A show figure's upper arm has a front and a rear side, each moved by its own air drive, and a tie must keep the two in step. Measured from the shoulder hinge, it sits 66 mm down, on the arm's inner face. Each side is 20 mm wide, and their middles are 90 mm apart. An M5 screw comes through each side from outside and stands 6 mm out of the inner face. If one drive lags, up to 3.9 N m about the hinge must cross from one side to the other, at right angles to that face. The work is indoors, and two arms a year are built.

At 66 mm from the hinge, 3.9 N m becomes 59 N, which bends the tie out of its plane. With both ends held flat, the moment at each is 59 x 90 / 2 = 2.7 N m. Across a screw hole, a strip 20 wide and 6 thick keeps 15 x 6² / 6 = 90 mm³, so the stress is 30 MPa.

The 6 mm thickness also suits the screws. They stand out 6 mm, so the tie itself can be tapped M5 right through, with 7.5 turns, and no nuts are needed on the inner side.

The piece is a laser-cut strip of 5052-H32, 110 x 20 mm: as long as the arm is deep and as wide as its sides. Two tapped holes, 90 mm apart, are all it needs besides rounded corners.

CAD program (build123d, mm):

```python
"""Ladder tie. The origin is the middle of the face that lies on the arm, 66 mm below the shoulder hinge; x runs from the front side to the rear one, and z away from the arm."""

from build123d import *

Z = Vector(0, 0, 1)
DOWN = (Align.CENTER, Align.CENTER, Align.MAX)
HALF = 10
M5 = 5
DEPTH = 110
FRONT, MIDDLE, BACK = HALF, DEPTH / 2, DEPTH - HALF
PLATE_T = 6
TIE_W = 20


def seat(at, way, across=None):
    """A place whose z runs along way."""
    return (Plane(origin=at, z_dir=way) if across is None else Plane(origin=at, x_dir=across, z_dir=way)).location


def drill_all(places, diameter, depth):
    """Inside a BuildPart: a pattern of flat-ended holes. Each place is a point and a way: the hole enters at the point, from the side that way points to."""
    if places:
        with Locations([seat(at, way) for at, way in places]):
            Cylinder(diameter / 2, depth, align=DOWN, mode=Mode.SUBTRACT)


def plate(outline, thickness, holes):
    with BuildPart() as part:
        extrude(outline, amount=thickness)
        for diameter in {hole[2] for hole in holes}:
            drill_all([((x, y, thickness), Z) for x, y, d, _ in holes if d == diameter], diameter, thickness)
    return part.part


def tapped(diameter, places):
    return [(x, y, diameter, True) for x, y in places]


def ladder_tie_plan():
    with BuildSketch() as outline:
        RectangleRounded(DEPTH, TIE_W, 3)
    return outline.sketch, PLATE_T, tapped(M5, [(FRONT - MIDDLE, 0), (BACK - MIDDLE, 0)])


result = plate(*ladder_tie_plan())
```
